A small gearmotor needs a place for its type, voltage and speed, readable from the side once it is bolted to a bracket. The label sticks to a flat, tumbled zinc wall of the housing, 46 mm long and 19.5 mm high, whose ends are rounded at 2.2 mm and whose lower edge at 0.4 mm. It lives indoors, is touched by greasy hands, and carries no load; 100,000 are used a year.

White PET film, 0.1 mm thick with its own adhesive, takes print well and stands grease, which paper would soak up. A steel-rule die cuts it from the roll.

I make it 25 × 15 mm. On a wall 19.5 mm high that leaves 4.5 mm to spare, so it stays on the flat even if it is applied a little crooked, and it keeps well clear of the rounded ends. The corners have a 2 mm radius, because a sharp corner is the first place where a film lifts.

CAD program (CadQuery, mm):

```python
"""Label."""

import cadquery as cq

label_length, label_height, label_r, label_t = 25, 15, 2, 0.1

label = (
    cq.Workplane("XY")
    .rect(label_length, label_height)
    .extrude(label_t)
    .edges("|Z")
    .fillet(label_r)
)

result = label
```
